Shoulder roll and elbow of a humanoid's arms use the same drive, and this is its body. It holds everything in line and passes up to 34 N m to the arm.

All depths are from the front face, on the drive's axis:
- arm: a 56 mm bore whose seat meets the front face, with M3 screws at radius 25, at 45, 135, 225 and 315 degrees
- output bearing 30 x 41 x 5, flush with the front
- reducer, 45 mm in diameter, from 7.5 to 24 mm; its turning output is 34.5 mm across where it comes through behind the bearing
- motor stator, 48 mm in diameter, from 26.5 to 36.5 mm
- end shield at 40 mm, with a 48 mm spigot 3 mm deep and M2 screws at radius 26, at 0, 90, 120, 240 and 270 degrees.

The arm is carried at its end, so weight counts. 800 a year, dry surroundings.

Bearing, reducer and stator must share one axis, so this is a turned part in 6061, with its bores stepping from 41 to 45 to 48 mm. A 2.5 mm shoulder behind the bearing stops both the bearing and the reducer, and its 37 mm hole clears the turning output.

Reducer and stator are bonded in, which needs no screws and lets the wall be thin. At 34 N m the reducer's bond sees 34,000 / 22.5 / (π x 45 x 16.5) = 0.65 MPa, little for an adhesive.

The outside is full size, to fit the 56 mm bore, only where threads need metal: the first 9.5 mm for four M3 with 7 mm engaged, and the last 7 mm for five M2. Between them I turn it down to about 1.7 mm of wall round the reducer and 1.75 mm round the stator. Slopes join the steps, so the thin wall has no sharp notch.

The part in CadQuery (millimetres):

```python
"""Small housing."""

import math
import cadquery as cq

PLAY = 0.04
LEAD = 0.5
PITCH = {2: 0.4, 2.5: 0.45, 3: 0.5, 4: 0.7, 5: 0.8, 6: 1}
BEARING_FIT = 0.014  # the interference of a bearing's ring: N7 in a bore, m5 on a hub

core = -26.5
cover_screw, cover_angles, shield_angles = 2, (0, 120, 240), (90, 270)
front, mount_screw, mount_engaged = 0, 3, 7
od, stator, back = 56, 48, -40
bearing = (30, 41, 5)
reducer, reducer_front, boss = 45, -7.5, 34.5
mount_r, mount_angles = 25, range(45, 360, 90)


def polar(r, angle):
    return r * math.cos(math.radians(angle)), r * math.sin(math.radians(angle))


def ring_of(r, angles):
    return [polar(r, a) for a in angles]


def tapped(z, points, m, engaged, side=1):
    """Blind threads, with room under the screw for the tap's lead.

    They go down from the face at z, or up if side is -1.
    """
    depth = engaged + 3.5 * PITCH[m]
    return cq.Workplane("XY", origin=(0, 0, z)).pushPoints(points).circle(m / 2).extrude(-side * depth)


rim_r = (od + stator) / 4
seat, lip, r, bore, waist = (bearing[1] - BEARING_FIT) / 2, boss / 2 + 1.25, (od - PLAY) / 2, reducer / 2 + PLAY, stator / 2 + 1.75
thin = reducer / 2 + 1.7

# Half the section, in (r, z)
section = [
    (bore, reducer_front),
    (lip, reducer_front),
    (lip, -bearing[2]),
    (seat, -bearing[2]),
    (seat, front - LEAD),
    (seat + LEAD, front),
    (r - LEAD, front),
    (r, front - LEAD),
    (r, front - 9.5),
    (thin, front - 13),
    (thin, core + 4),
    (waist, core + 1.5),
    (waist, back + 10),
    (r, back + 7),
    (r, back),
    (stator / 2 + 0.3, back),
    (stator / 2, back + 0.3),
    (stator / 2, core),
    (bore, core),
]

result = (
    cq.Workplane("XZ")
    .polyline(section)
    .close()
    .revolve(360, (0, 0, 0), (0, 1, 0))
    .cut(tapped(front, ring_of(mount_r, mount_angles), mount_screw, mount_engaged))
    .cut(tapped(back, ring_of(rim_r, [*cover_angles, *shield_angles]), cover_screw, 5, side=-1))
)
```
